Behind the front web of a latch plate, light pipes need guiding and the plate's spring tongues need a stop. Datum: x = 0 port middle, y = 0 mouth, z = 0 mid-height; mm.
- Latch plate: a U of 0.3 strip, 13.9 wide, legs' inner faces z = ±3.1, web's back face y = 0.125. It is open to the rear, and its legs can spring apart.
- Each leg has two windows, 1.0 wide, from y = 10.9 to 12.8, at x = ±5.0.
- One tongue a leg, up to 6.2 wide, is rooted at y = 11.7 and runs forward. It must swing freely until its inner face reaches z = ±2.3 at y = 2.2, then stop. Allow 7 N. Its root needs backing.
- Four light-pipe heads, 2.0 square, at x = ±2.2 and ±5.1, z = 0. They arrive blind from the rear, in linked pairs, and their light must not mix.
- V-0, −40 to +85 °C.
- Needed: 400,000 a year.

The heads arrive blind, so each pair first meets a funnel, 0.4 wider all round, and then a closed 2.1 hole for each head. Fins between the holes run forward to the web and keep the lights apart. Dark PPS-GF40 blocks stray light and is V-0. All the ways are cored from the rear in a straight-pull mould.

The block fills the U, 13.9 wide and 6.2 high. Ahead of y = 11.7 it is cut back over a width of 6.8, so the tongues can swing. With draft, the remaining core stands at about z = ±2.3 at its front edge, y = 2.2, where it stops them. Behind y = 11.7 the full height backs their roots.

Four ramped clips, 0.8 wide, spring the legs apart and drop into the windows, standing 0.3 into the strip. They have 0.3 of room behind them when the fins meet the web, so they click in before the block bottoms.

The part in OpenSCAD (millimetres):

```openscad
// Pipe holder. A block clipped into the latch plate: it leads the pipes to the
// arrow-shaped openings in the plate's web, bears the tongues' roots and stops their tips

$fn = 96;

PLAY = 0.1;
CUT = 0.3;
DRAFT = 0.5;
SHUT_OFF = 3;  // the lean of a window's edges where a mould's halves shut on each other
PORT_W = 14.0;
BAND = 6.8;
FLARE = 25;
LATCH_T = 0.3;  // the latch plate's strip
LEG_W = PORT_W - PLAY;
FRONT_Y = -0.175;  // the front face of the latch plate's web
TONGUE_ROOT = 11.7;
NOTCH_W = 6.8;
ARROW_X = [2.2, 5.1];
FUNNEL = 0.4;
HEAD = 2.0;
HEAD_Y = [0.25, 5.2, 8.0];
HOLDER_Y = 2.2;
HOLDER_BACK = 12.5;
HOLDER_H = BAND - 2 * LATCH_T;
STOP_Z = 2.3;
CLIP_X = 5.0;
CLIP_W = 0.8;
CLIP_L = 1.6;
eps = 0.01;

// The upright plane at depth y that faces the mouth.
module across(y) {
    translate([0, y, 0]) rotate([90, 0, 0]) children();
}

// A block that narrows by taper degrees a side, with a straight root of eps behind its plane
module block(size, depth, taper = 0) {
    lean = depth * tan(taper);
    hull() {
        translate([0, 0, -eps])
            linear_extrude(eps) square(size, center = true);
        linear_extrude(depth, scale = [1 - 2 * lean / size[0], 1 - 2 * lean / size[1]])
            square(size, center = true);
    }
}

// What is cored out of the pipe holder from behind: a way and a funnel for each pair, and a hole for each head
module pipe_ways() {
    pair = ARROW_X[1] - ARROW_X[0] + HEAD + PLAY;
    way_h = HEAD + PLAY + 2 * FUNNEL;
    depth = HOLDER_BACK - HEAD_Y[1];
    lean = depth * tan(SHUT_OFF);
    middle = (ARROW_X[0] + ARROW_X[1]) / 2;

    for (side = [1, -1]) {
        // drawn at the back, where the ways are widest
        across(HOLDER_BACK)
            translate([side * (middle + (PORT_W - pair) / 2 - FUNNEL), 0, 0])
                block([PORT_W + 2 * lean, way_h + 2 * lean], depth, SHUT_OFF);

        across(HEAD_Y[1]) {
            translate([side * middle, 0, 0])
                block([pair + 2 * FUNNEL, way_h], 2 * FUNNEL, FLARE);
            for (x = ARROW_X)
                translate([side * x, 0, 0])
                    block([HEAD + PLAY, HEAD + PLAY], HEAD_Y[1] - FRONT_Y);
        }
    }
}

// a bar between two legs, which leaves a notch for each tongue
module bar_and_legs() {
    across(TONGUE_ROOT) {
        // the bar ends inside the legs
        block([(LEG_W + NOTCH_W) / 2, 2 * (STOP_Z + PLAY)], TONGUE_ROOT - HOLDER_Y, DRAFT);
        for (side = [1, -1])
            translate([side * (LEG_W + NOTCH_W) / 4, 0, 0])
                block([(LEG_W - NOTCH_W) / 2, HOLDER_H], TONGUE_ROOT - HOLDER_Y, DRAFT);
    }
}

// fins that part the pipes' light and bear on the web
module fins() {
    across(HOLDER_Y)
        block([2 * ARROW_X[1], HEAD], HOLDER_Y - FRONT_Y - LATCH_T);
}

// ramped clips
module clips() {
    for (side = [0, 1])
        mirror([0, 0, side])
            rotate([90, 0, 90])
                linear_extrude(CLIP_W, center = true)
                    polygon([
                        [HOLDER_BACK - CLIP_L, HOLDER_H / 2 - PLAY],
                        [HOLDER_BACK, HOLDER_H / 2 - PLAY],
                        [HOLDER_BACK, BAND / 2],
                        [HOLDER_BACK - 2 * CUT, BAND / 2],
                    ]);
}

difference() {
    union() {
        across(HOLDER_BACK)
            linear_extrude(HOLDER_BACK - TONGUE_ROOT)
                square([LEG_W, HOLDER_H], center = true);
        bar_and_legs();
        fins();
        for (x = [CLIP_X, -CLIP_X])
            translate([x, 0, 0]) clips();
    }
    pipe_ways();
}
```
